Joins a bought wheel to a driven axle on a skid-steered rover. Datum: the wheel disc's seat, outboard positive, mm.

- Axle: taper 1:10 on diameter, 29.8 at -41, ending at +5.5; key 8 x 7, standing 3 above the 27.5 diameter at -17.75
- An M12 screw in the axle's end pulls the part on with 30 kN, through a 78 mm cover plate
- Cover plate held from turning by four M6 screws on a 72 circle
- Wheel: centre hole 88, four M10 studs on a 110 circle, pressed in from behind with 12.3 knurls
- Behind the disc the rim leaves 150 diameter
- Up to 304 N m drive torque, 1.66 kN wheel load, and 0.6 kN sideways at the ground, 210 below the axis
- Must come off for service
- Twenty a year

The joint has to carry 304 N m in both directions without working loose. On the taper, friction alone holds about 30 kN x 0.0137 m x 0.15/(0.05 + 0.15) = 308 N m, and the key backs it up.

The part is turned from 7075-T6 bar, a strong aluminium that keeps the wheel end light. The keyway is broached. A 54 mm boss leaves 10 mm of wall over it.

The flange is 138 mm across, inside the rim's 150, and 12 mm thick to grip the stud knurls in 12 mm holes. A 4 mm fillet joins boss and flange, where the sideways force bends the part most. The pilot is 87.8 mm, so the wheel hangs centred while the nuts go on.

The pilot stands 7.5 mm proud of the seat, 2 mm past the axle's end. The cover plate therefore pulls on the hub and never bottoms on the axle.

The part in OpenSCAD (millimetres):

```openscad
// Hub. The axle screw draws it onto its taper with 30 kN, where friction alone holds 310 N m; the key backs that up.
// It lies along z, outboard positive, which counts from the rover's middle plane: the wheel disc's seat is at z = 381.

$fn = 192;
eps = 0.01;

DISC_BACK = 6;
RIM_BORE = 88;
STUD_CIRCLE = 110; // quad wheel pattern 4 x 110
WHEEL_Y = 387;
JOURNAL = 30;
HUB_Y0 = 340;
TAPER = 1 / 10; // the hub's seat
TAPER_Y0 = HUB_Y0 - 2;
HUB_FACE_Y = WHEEL_Y - DISC_BACK;
HUB_Y1 = HUB_FACE_Y + 7.5;
AXLE_Y1 = HUB_Y1 - 2;
HUB_BOSS = 54;
HUB_FLANGE = 138;
HUB_FLANGE_T = 12;
HUB_PILOT = RIM_BORE - 0.2;
STUD_HOLE = 12;
STAR_GAP_CIRCLE = 72;
HUB_ROOT = 4;
HUB_LEAD = 0.8;
BORE_LEAD = 0.5;
KEY_W = 8;
KEY_RISE = 3.3;
HUB_KEY_Y = (HUB_Y0 + AXLE_Y1) / 2;

function taper_d(y) = JOURNAL - TAPER * (y - TAPER_Y0);

HUB_KEY_D = round(taper_d(HUB_KEY_Y) * 10) / 10;
FLANGE_Y0 = HUB_FACE_Y - HUB_FLANGE_T;

// Boss, flange and pilot, with a lead-in on each end and each rise
module body() {
    rotate_extrude()
        polygon([
            [0, HUB_Y0],
            [HUB_BOSS / 2 - HUB_LEAD, HUB_Y0],
            [HUB_BOSS / 2, HUB_Y0 + HUB_LEAD],
            for (i = [0 : 24])
                let (a = 180 - 90 * i / 24)
                [HUB_BOSS / 2 + HUB_ROOT + HUB_ROOT * cos(a), FLANGE_Y0 - HUB_ROOT + HUB_ROOT * sin(a)],
            [HUB_FLANGE / 2 - HUB_LEAD, FLANGE_Y0],
            [HUB_FLANGE / 2, FLANGE_Y0 + HUB_LEAD],
            [HUB_FLANGE / 2, HUB_FACE_Y - HUB_LEAD],
            [HUB_FLANGE / 2 - HUB_LEAD, HUB_FACE_Y],
            [HUB_PILOT / 2, HUB_FACE_Y],
            [HUB_PILOT / 2, HUB_Y1 - HUB_LEAD],
            [HUB_PILOT / 2 - HUB_LEAD, HUB_Y1],
            [0, HUB_Y1]
        ]);
}

// Tapered bore with its lead-in
module bore() {
    rotate_extrude()
        polygon([
            [0, HUB_Y0 - eps],
            [taper_d(HUB_Y0) / 2 + BORE_LEAD + eps, HUB_Y0 - eps],
            [taper_d(HUB_Y0 + BORE_LEAD) / 2, HUB_Y0 + BORE_LEAD],
            [taper_d(HUB_Y1 + eps) / 2, HUB_Y1 + eps],
            [0, HUB_Y1 + eps]
        ]);
}

module hole_circle(circle_d, hole_d) {
    for (a = [0 : 90 : 270])
        rotate([0, 0, a])
            translate([circle_d / 2, 0, 0])
                cylinder(d = hole_d, h = HUB_Y1 + eps);
}

difference() {
    body();
    bore();
    translate([0, -KEY_W / 2, 0])
        cube([HUB_KEY_D / 2 + KEY_RISE, KEY_W, HUB_Y1 + eps]);
    hole_circle(STUD_CIRCLE, STUD_HOLE);
    hole_circle(STAR_GAP_CIRCLE, 6); // M6
}
```
